In a sputtering chamber the plasma must burn on the target's face only, not round its edge. An earthed shield round each target prevents that. Depths run down from the lid's underside, on the target's axis.
- Target and backing plate: both 203.2 mm across, live, from 2 to 34.35 mm deep.
- The gap round them is 1.5 to 3 mm, too narrow for a plasma at working pressure. The shield may not reach below the target's face.
- Lid: a 186 mm hole, and three blind M4 threads on a 225 mm circle, the first pointing outward from the chamber's axis.
- Room: 120 mm from the target's axis on the outward side; a shutter turns 51.5 mm deep.
- Once the shutter is unscrewed, the shield comes off downward with the target in place, and is blasted clean of film.
- Argon and oxygen plasma, 3e-6 mbar; no paint or zinc.
- Three per machine, 60 a year.

I make the shield a straight sleeve with a flange at its top. The bore is 207.2 mm, which leaves 2 mm round target and backing plate, inside the 1.5 to 3 allowed. It has the same bore from end to end. An inward lip would cover the target's edge better, but the shield could then no longer be drawn off over the target.

It is 34 mm long and so ends 0.35 mm short of the target's face, and throws no shadow on the film.

The flange is 236 mm across and 4 mm thick. Its radius of 118 stays 2 mm inside the room limit. Three 4.5 mm holes on 225 leave an 8 mm screw head about 2 mm clear of the sleeve, whose wall is 3 mm.

Bare 6061 suits the plasma, needs no coating that blasting would remove, and conducts to the earthed lid. At about 100 cm³ the shield weighs 0.27 kg, easy to hold overhead with one hand. It is turned, and cleaned for vacuum.

CAD program (build123d, mm):

```python
"""Dark space shield."""

import functools
import math
from build123d import *

TARGET_D = 203.2
DARK_SPACE = 2
ALU = "aluminium"
AL6061 = "aluminium 6061-T6"
CLEAR = {3: 3.4, 4: 4.5, 5: 5.5, 6: 6.6, 8: 9, 10: 11, 12: 13.5}  # clearance holes
ADD, CUT = Mode.ADD, Mode.SUBTRACT
CENTRE = [(0, 0)]


def level(axis, at):
    """The sketch plane square to an axis: (y, z), (x, z) or (x, y) lie in it."""
    return {"x": Plane.YZ.offset(at), "y": Plane.XZ.offset(-at), "z": Plane.XY.offset(at)}[axis]


def push(sketch, start, end, axis="z", mode=ADD, place=None):
    """Extrudes a sketch along an axis from start to end; place turns and shifts the feature."""
    place = place or Location()
    way = Vector(*(float(axis == a) for a in "xyz"))
    extrude(place * level(axis, start).location * sketch, amount=end - start, dir=(place * Pos(way)).position - place.position, mode=mode)


def rod(d, start, end, at=CENTRE, axis="z", mode=ADD, place=None, bore=0):
    with BuildSketch() as sketch:
        with Locations(*at):
            Circle(d / 2)
            if bore:
                Circle(bore / 2, mode=CUT)
    push(sketch.sketch, start, end, axis, mode, place)


def drill(d, start, end, at=CENTRE, axis="z", place=None):
    rod(d, start, end, at, axis, CUT, place)


def turned(*profile, mode=ADD):
    """Revolves an outline of (diameter, z) about z."""
    with BuildSketch(Plane.XZ) as sketch:
        Polygon(*[(d / 2, z) for d, z in profile], align=None)
    revolve(sketch.sketch, Axis.Z, mode=mode)


def ring_of(circle, n, start=0, about=(0, 0)):
    turns = [math.radians(start + 360 * k / n) for k in range(n)]
    return [(about[0] + circle / 2 * math.cos(a), about[1] + circle / 2 * math.sin(a)) for a in turns]


PIECES = {}


def listed(name, entry):
    def enter(make):
        make = functools.cache(make)
        make.piece, PIECES[name] = name, entry
        return make
    return enter


def made(name, material, finish, **more):
    return listed(name, {"folder": name.lower().replace(" ", "_"), "material": material, "finish": finish, **more})


DARK_SCREWS = ring_of(225, 3)


@made("Dark space shield", AL6061, ALU)
def make_dark_space_shield():
    """Follows backing plate and target at the dark-space gap, and draws off over them for cleaning; z = 0 is the lid's underside."""
    bore = TARGET_D + 2 * DARK_SPACE
    with BuildPart() as p:
        turned((bore, 0), (236, 0), (236, -4), (bore + 6, -4), (bore + 6, -34), (bore, -34))
        drill(CLEAR[4], -4, 0, DARK_SCREWS)
    return p.part


result = make_dark_space_shield()
```
